Under a drone hangs a battery box, built on eight square aluminium bars, one in each corner. The lower four carry battery and payload; the upper four are bolted to the aircraft. Design the wall for the long side, which also ties lower bars to upper ones.

Measure from the upper front corner of the bars. They span 219 mm to the rear and 105 mm down, and the front and rear walls close against their ends. On this side each bar has an M3 thread, 28 mm from the nearer end of that span and 6 mm from the top or bottom.

Battery and payload weigh 9.25 kg together, and a hard landing reaches 3 g. Assume that the two long sides take all of it. Battery leads run inside. The box gets wet, and meets -20 to 60 °C. Mass counts. 400 a year.

At 3 g the load is 9.25 x 3 x 9.81 = 272 N. Two sides with two lower screws each put 68 N on a screw. In a 1.5 mm sheet that presses on the hole with 68 / (3 x 1.5) = 15 MPa, which phenolic laminate bears.

The laminate weighs about half as much as aluminium of equal thickness, and it insulates if a lead chafes against it. A flat panel needs no tool, only a router.

I make it 219 by 105 mm, exactly the span of the bars, so that front and rear walls cover its ends. Four plain 3.4 mm holes, 163 by 93 mm apart, match the threads and leave 0.4 mm for drilling errors. There are no other openings: the whole sheet works in shear and keeps the bars from leaning fore and aft.

The model, in FreeCAD:

```python
"""Box side. The origin is the middle of its upper edge, 109.5 mm behind the bars' upper front corner; X runs along the box, Y up and Z outward."""

import FreeCAD as App
import Part
from FreeCAD import Vector

CLEAR = {2.2: 2.4, 2.5: 2.9, 3: 3.4, 4: 4.5}  # clearance holes, ISO 273
BELLY_Z = -32
BOX_H = 105
PANEL_T = 1.5
BOX_L = 222
BAR = 12
BAR_SIDE_Y = 28
BOX_BOTTOM = BELLY_Z - BOX_H
BAR_Y = BOX_L / 2 - PANEL_T
BAR_Z = (BELLY_Z - BAR / 2, BOX_BOTTOM + BAR / 2)

panel = Part.makeBox(2 * BAR_Y, BOX_H, PANEL_T, Vector(-BAR_Y, -BOX_H, 0))
holes = [
    Part.makeCylinder(CLEAR[3] / 2, PANEL_T + 2, Vector(side * (BAR_Y - BAR_SIDE_Y), z - BELLY_Z, -1))
    for side in (-1, 1)
    for z in BAR_Z
]
panel = panel.cut(holes)

result = panel
Part.show(result)
```
